Flywheel power reaches three toy wheels through this gear, which must let go when a finger stops a wheel. Z is the rotor axis, from the toy's mid-plane.

- Wheels: 52 teeth, module 1, 20°, at 36.2 mm, z = 22.4 to 27.4.
- Rotor pinion: 10 teeth, module 0.5, tip radius 3.15 mm, z = 22.6 to 27.5. Below it is a round hub, 7.3 mm across, down to z = 20.65.
- Normal drive needs 5 to 10 N mm. It should slip near 20 N mm, in either direction, and engage again by itself.
- Below: a neck and bush, at z = 20.2 and 20.5, and a rib ring of 10.2 mm inner radius up to z = 21.2.
- Above: a retaining ring, 8.75 mm in inner radius from z = 28.5, with a ledge at 30.1 that covers radius 7.1 and outward.

The rotor reaches 4,300 rpm. No separate spring, please: cost is tight. We need 100,000 a year, two to a toy.

The clutch has to be part of the gear, so the spring is the plastic itself: acetal, which flexes repeatedly. The pinion is acetal too, so the pawls' wear is to be tested.

The wheels' centre distance gives 20 teeth of module 1, with 0.2 mm of play. They sit outside a cup that ends at z = 29.8, 0.3 mm below the ledge.

Inside the cup stands a collar, split by a 1.7 mm slot into two jaws. Each jaw hangs on two round bars, 1.35 mm thick and about 2 mm long, and carries a pawl that reaches 0.35 mm into the pinion's teeth. An overload rocks the jaws outward and twists the bars; then the pawls drop back in. Their flanks lie at 45° on both sides, so it slips alike both ways. The 20 N mm is an estimate, to be set by test.

The collar's 7.5 mm bore centres the gear on the 7.3 mm hub. All of it draws along Z.

CAD program (build123d, mm):

```python
"""Sun gear. A cup with the teeth outside. The split collar in it is the slip clutch: a jammed wheel rocks its two jaws out of the pinion's teeth."""

import math
from build123d import *

DRAFT = 1.0
FINE_DRAFT = 0.6
PRESSURE_ANGLE = 20
DRIVE_MODULE = 1
SUN_TEETH = 20
DRIVE_THINNING = 0.08
TRACK_Z, TOOTH_WIDTH = 22.4, 5  # inner face of the wheels, and their width
RING_BORE_R = 7.1
SUN_CUP_R = 8.3
SUN_FOOT = 20.3
SUN_TOP = 29.8
COLLAR_R, COLLAR_BORE_R, COLLAR_TOP, COLLAR_SLOT, SLOT_END = 4.9, 3.75, 28.9, 1.7, 7.4
END_HUB_TOP = 22.6
JAW_FOOT, SUN_FLOOR = 21, 22.2
BAR_D, BAR_Y, BAR_Z, BAR_FILLET = 1.35, 1.5, 21.7, 0.25
PAWL_W, PAWL_CREST = 0.7, ((3.8, 23.3), (2.92, 25.3), (2.8, 27.2))  # the crest's width, and its radius at three heights; the flanks lie at 45 degrees


def polar(radius, angle):
    return radius * math.cos(math.radians(angle)), radius * math.sin(math.radians(angle))


def lean(height, draft=DRAFT):
    """How far a drafted wall leans over its height."""
    return abs(height) * math.tan(math.radians(draft))


def section(*points, plane=Plane.XZ):
    """A closed outline. Two numbers are a corner, and a third rounds it; four are an arc through the first pair to the second."""
    with BuildSketch(plane) as outline:
        with BuildLine():
            here = points[0]
            for point in (*points[1:], points[0]):
                there = point[2:] if len(point) == 4 else point[:2]
                if len(point) == 4:
                    ThreePointArc(here, point[:2], there)
                elif math.dist(here, there) > 1e-6:
                    Line(here, there)
                here = there
        make_face()
        for x, y, radius in (point for point in points if len(point) == 3):
            fillet(outline.vertices().sort_by_distance((x, y, 0))[0], radius)
    return outline.sketch


def blade(root_width, root, tip_width, tip, plane, middle=0):
    """Section of a tapered strip, seen from its end."""
    return section((middle - root_width / 2, root), (middle + root_width / 2, root),
                   (middle + tip_width / 2, tip), (middle - tip_width / 2, tip), plane=plane)


def gear_outline(module, teeth, thinning, z, phase=0, grow=0, shift=0):
    """Involute teeth at height z, one of them at the phase angle. grow moves the outline outward all round."""
    alpha, pitch_r = math.radians(PRESSURE_ANGLE), module * teeth / 2
    base_r, tip_r, root_r = pitch_r * math.cos(alpha), pitch_r + (1 + shift) * module + grow, pitch_r - (1.25 - shift) * module + grow
    foot_r = root_r + 0.35 * module  # the round root ends here
    low_r = base_r if base_r > foot_r + 0.1 else foot_r
    mid_r = pitch_r + shift * module

    def half(radius):
        roll = math.acos(min(base_r / radius, 1))
        thickness = module * (math.pi / 2 + 2 * shift * math.tan(alpha)) - thinning + 2 * grow / math.cos(alpha)
        return math.degrees(thickness / (2 * pitch_r) + math.tan(alpha) - alpha - math.tan(roll) + roll)

    pitch, points = 360 / teeth, [polar(foot_r, phase - half(low_r))]
    for k in range(teeth):
        mid = phase + k * pitch
        points += [polar(low_r, mid - half(low_r)),
                   (*polar(mid_r, mid - half(mid_r)), *polar(tip_r, mid - half(tip_r))),
                   (*polar(tip_r, mid), *polar(tip_r, mid + half(tip_r))),
                   (*polar(mid_r, mid + half(mid_r)), *polar(low_r, mid + half(low_r))),
                   polar(foot_r, mid + half(low_r)),
                   (*polar(root_r, mid + pitch / 2), *polar(foot_r, mid + pitch - half(low_r)))]
    return section(*points, plane=Plane.XY.offset(z))


slope, crown, (_, pawl_top) = lean(SUN_TOP - BAR_Z, FINE_DRAFT), (COLLAR_R - COLLAR_BORE_R) / 2, PAWL_CREST[-1]
cup_bore_r, jaw_r, pawl_root = RING_BORE_R - slope, COLLAR_R + slope, COLLAR_BORE_R + 0.4
with BuildPart() as sun:
    extrude(gear_outline(DRIVE_MODULE, SUN_TEETH, DRIVE_THINNING, SUN_FLOOR, 180 / SUN_TEETH), TRACK_Z + TOOTH_WIDTH - SUN_FLOOR)
    revolve(section((0, SUN_FOOT), (SUN_CUP_R, SUN_FOOT), (SUN_CUP_R, SUN_TOP - 0.3), (SUN_CUP_R - 0.3, SUN_TOP), (0, SUN_TOP)), Axis.Z)
    # the gap between cup and collar goes right through; only the four torsion bars beside the slot cross it
    with BuildPart(mode=Mode.SUBTRACT) as gap:
        revolve(section((RING_BORE_R, SUN_TOP), (cup_bore_r, BAR_Z), (cup_bore_r, SUN_FOOT), (jaw_r, SUN_FOOT), (jaw_r, BAR_Z),
                        (COLLAR_R, COLLAR_TOP - crown), (COLLAR_R, SUN_TOP)), Axis.Z)
        with Locations((0, BAR_Y, BAR_Z), (0, -BAR_Y, BAR_Z)):
            Cylinder(BAR_D / 2, 2 * SUN_CUP_R, rotation=(0, 90, 0), mode=Mode.SUBTRACT)
        fillet(gap.edges().filter_by(GeomType.BSPLINE), BAR_FILLET)
    revolve(section((RING_BORE_R, SUN_TOP), (COLLAR_R, COLLAR_TOP - crown), (COLLAR_R - crown, COLLAR_TOP, COLLAR_BORE_R, COLLAR_TOP - crown),
                    (COLLAR_BORE_R - slope, pawl_top), (COLLAR_BORE_R, END_HUB_TOP), (COLLAR_BORE_R, JAW_FOOT + 0.3), (COLLAR_BORE_R + 0.3, JAW_FOOT),
                    (jaw_r + BAR_D, JAW_FOOT), (jaw_r + BAR_D, SUN_FOOT), (0, SUN_FOOT), (0, SUN_TOP)), Axis.Z, mode=Mode.SUBTRACT)
    extrude(blade(COLLAR_SLOT, SUN_TOP, COLLAR_SLOT - 2 * lean(SUN_TOP - SUN_FOOT, FINE_DRAFT), SUN_FOOT, Plane.YZ), SLOT_END, both=True, mode=Mode.SUBTRACT)
    # a pawl in each jaw
    for side in (1, -1):
        loft([blade(PAWL_W + 2 * (pawl_root - r), side * pawl_root, PAWL_W, side * r, Plane.XY.offset(z)) for r, z in PAWL_CREST], ruled=True)

result = sun.part
```
